We need the lug that carries one end of a grab tine's hinge pin: two per hinge, 480 a year. Take the pin's axis as datum, x outward from the body, y up.

- Pin: 79.7 mm, standing still in the lug.
- Tank wall: upright at x = −105, 12 mm thick. The tank's floor has its top at y = −80, and its rim stands out to x = −95.
- Room along the pin: 50 mm for each lug.
- Keeper plate: lies on the lug's outer face and is held by two M12 bolts at x = 48.3, y = ±38.
- A tie to the next hinge meets the outer face from the wall to x = −50, between y = 45 and 85.

A struck tine puts 95 kN on each lug, down and outward, about 27 degrees off plumb. Wet, dirty surroundings. The finished body fits no boring machine of ours. One piece should serve both ends of the pin.

The load lies in the plane of the lug, so a flat plate does the job: S355, 40 mm thick, flame cut. The bore is finished while the plate is loose, because the body cannot be bored later; each pair is then lined up on a mandrel for welding.

With 1 mm chamfers the bore bears on 38 mm: 95,000 / (38 × 80) = 31 MPa. A nose of 90 mm radius leaves 50 mm round the bore and 28 mm of plate between the keeper's bolt centres and the edge.

The pin stands 105 mm off a wall only 12 mm thick. To spread that moment, the foot runs 345 mm up the wall and tapers to 10 mm at its top. The lower corner steps over the floor's rim. Both M12 threads go right through, so the same lug fits either end. Its outer edges are broken by 0.4 mm.

The part in build123d (millimetres):

```python
"""Hinge lug."""

import math
from build123d import *

M12 = (12, 1.75, 10.2)
EDGE_BREAK = 0.4  # ground on the open edges of plates, for the fitter's hands and the paint


def sin(angle):
    return math.sin(math.radians(angle))


def cos(angle):
    return math.cos(math.radians(angle))


def polar(radius, angle):
    return Vector(radius * cos(angle), radius * sin(angle))


def rims(plate):
    """The edges on both faces of a flat plate."""
    faces = plate.faces().filter_by(Axis.Z).sort_by(Axis.Z)
    return faces[0].edges() + faces[-1].edges()


HINGE_R, HINGE_Z = 550, 1145
HINGE_PIN_D = 80
CYL_PIN_D = 50
LEAD_IN = 1
KEEPER_W = 40
KEEPER_PITCH = 76
KEEPER_PLAY = 0.3
KEEPER_BITE = {HINGE_PIN_D: 12, CYL_PIN_D: 8}
HINGE_KEEPER = 0


def keeper_place(pin_d, centre, side):
    """The middle of a keeper plate that lies in the slot of its pin."""
    return Location(Vector(centre) + polar(pin_d / 2 - KEEPER_BITE[pin_d] + KEEPER_PLAY + KEEPER_W / 2, side), side + 90)


def keeper_holes(pin_d, centre, side):
    return [tuple((keeper_place(pin_d, centre, side) * Pos(x, 0)).position)[:2] for x in (-KEEPER_PITCH / 2, KEEPER_PITCH / 2)]


FLOOR_Z = 1040
FLOOR_T = 25
TANK_FACE = 445
FLOOR_RIM = 10
HINGE_LUG_R, HINGE_LUG_T, HINGE_LUG_RISE = 90, 40, 265  # the lugs run up the tank's wall as ribs

wall = TANK_FACE - HINGE_R
with BuildPart() as lug:
    with BuildSketch():
        with BuildLine():
            nose = CenterArc((0, 0), HINGE_LUG_R, -90, 128)
            Polyline(nose @ 1, (wall + 10, HINGE_LUG_RISE), (wall, HINGE_LUG_RISE), (wall, FLOOR_Z + FLOOR_T - HINGE_Z), (wall + 2 * FLOOR_RIM, FLOOR_Z + FLOOR_T - HINGE_Z), (wall + 3 * FLOOR_RIM, -HINGE_LUG_R), nose @ 0)
        make_face()
    extrude(amount=HINGE_LUG_T)
    chamfer(rims(lug), EDGE_BREAK)
    Hole(HINGE_PIN_D / 2)
    chamfer(lug.edges().filter_by(lambda e: e.is_closed), LEAD_IN)
    with Locations(*keeper_holes(HINGE_PIN_D, (0, 0), HINGE_KEEPER)):
        Hole(M12[0] / 2)

result = lug.part
```
